Two sensors on a circuit board, 81.5 x 57.5 x 1.6 mm, pick up a 22 Hz magnetic command field through a pipe wall, and need a weatherproof housing that leaves the field alone. The housing stands on a steel arm with a 5.5 mm hole and is held by an M5 wing screw from below; the arm supports it for 13 mm from the screw toward the board. A lid, 64 x 56 mm, closes the end away from the screw and adds 7 mm there with its foam gasket; it has four M3 screws at 26.5 mm to each side of its middle and 22.5 mm above and below. A 4.5 mm lead with a sealing grommet for an 8 mm hole leaves through the floor near the lid. Someone may press on the lid end with 50 N. 24 a year.

A plastic box neither conducts nor magnetises, so the field reaches the sensors undisturbed. At 24 a year a mould doesn't pay, and sintered PA12 allows the inner shapes in one piece; it is painted afterwards.

The box is 85 x 64 x 56 mm with 3 mm walls, open at one end. Posts, 8 mm square, run along its four corners and hold M3 inserts for the lid. A ledge on each side wall lies 2 mm below the upper posts, so the 1.6 mm board slides in between them and needs no screws.

At the closed end an ear, 14 mm across and as high as the box, takes an M5 insert, 92 mm from the mouth. With 50 N on the lid end, the box tips over the arm's edge and pulls the insert with 50 x 86 / 13 = 331 N. The ear's neck, 14 x 56 mm, then sees 0.3 MPa. The end wall behind it sets the ear's height: with an ear only 12 mm high, the wall and the floor, each 3 mm thick, would share the ear's 331 x 7 = 2,317 N mm, and over the ear's width of 14 mm that would bend them with up to 2,317 / (2 x 21) = 55 MPa, where sintered PA12 breaks at about 48 MPa. At the box's full height of 56 mm, floor and roof, 53 mm apart, hold the ear with 2,317 / 53 = 44 N each, which pulls or presses them with about 1 MPa over its width.

An 8 mm hole in the floor, 10 mm from the mouth, takes the grommet.

The part in build123d (millimetres):

```python
"""Detector box."""

from build123d import *

SIDES = (-1, 1)
MAST_X = 100
ARM_L = 28
EAR_D = 14
DETECTOR = (85, 64, 56)
EAR_H = DETECTOR[2]  # the full height, so that floor and roof hold the ear
DETECTOR_X = -20
DETECTOR_WALL = 3
POST = 8
DETECTOR_SCREWS = [(a * (DETECTOR[1] / 2 - 5.5), b * (DETECTOR[2] / 2 - 5.5)) for a in SIDES for b in SIDES]
DETECTOR_LEAD = (10, 15)
GROMMET_HOLE = 8
BOARD_T = 1.6
SENSOR_BOARD_Z = DETECTOR[2] - DETECTOR_WALL - POST - 0.2


def mirrored(half):
    """One half of an outline, then its mirror image."""
    return half + [(-p[0], *p[1:]) for p in half[::-1]]


def outline(corners, plane=Plane.XY):
    """A face through corners (u, v); a third number rounds that corner, or bevels it if negative."""
    with BuildSketch(plane) as sketch:
        with BuildLine():
            Polyline(*[c[:2] for c in corners], close=True)
        make_face()
        for u, v, size in (c for c in corners if len(c) > 2 and c[2]):
            corner = sketch.vertices().sort_by_distance((u, v, 0))[0]
            fillet(corner, size) if size > 0 else chamfer(corner, -size)
    return sketch.sketch


def on(plane, points):
    return [Location(plane) * Pos(*p) for p in points]


DOWN, UP = (Align.CENTER, Align.CENTER, Align.MAX), (Align.CENTER, Align.CENTER, Align.MIN)


def holes(plane, points, diameter, depth):
    with Locations(*on(plane, points)):
        Cylinder(diameter / 2, depth, align=DOWN, mode=Mode.SUBTRACT)


WING_X = MAST_X - ARM_L - DETECTOR_X
DETECTOR_MOUTH = Plane((0, 0, DETECTOR[2] / 2), (0, -1, 0), (-1, 0, 0))


def detector_room(play=0):
    """The box's mouth between its walls and its corner posts, less a play all round."""
    u, v = (size / 2 - DETECTOR_WALL - play for size in DETECTOR[1:])
    return outline(mirrored([(u - POST, -v), (u - POST, POST - v), (u, POST - v), (u, v - POST), (u - POST, v - POST), (u - POST, v)]))


with BuildPart() as part:
    length, width, height = DETECTOR
    room = detector_room()
    Box(*DETECTOR, align=(Align.MIN, Align.CENTER, Align.MIN))
    fillet(part.edges().filter_by(Axis.X), 2)
    with BuildSketch(DETECTOR_MOUTH):  # corner posts, and the ledges on which the board slides in
        add(room)
        with Locations(*[(s * (width / 2 - DETECTOR_WALL), SENSOR_BOARD_Z - BOARD_T - 1.2 - height / 2) for s in SIDES]):
            Rectangle(5, 2, mode=Mode.SUBTRACT)
    extrude(amount=DETECTOR_WALL - length, mode=Mode.SUBTRACT)
    with Locations((WING_X, 0)):
        Cylinder(EAR_D / 2, EAR_H, align=UP)
        Box(WING_X - length, EAR_D, EAR_H, align=(Align.MAX, Align.CENTER, Align.MIN))
    holes(Plane.XY.offset(10), [(WING_X, 0)], 6, 10)
    holes(Plane.XY.offset(DETECTOR_WALL), [DETECTOR_LEAD], GROMMET_HOLE, DETECTOR_WALL)
    holes(DETECTOR_MOUTH, DETECTOR_SCREWS, 4, 7)

result = part.part
```
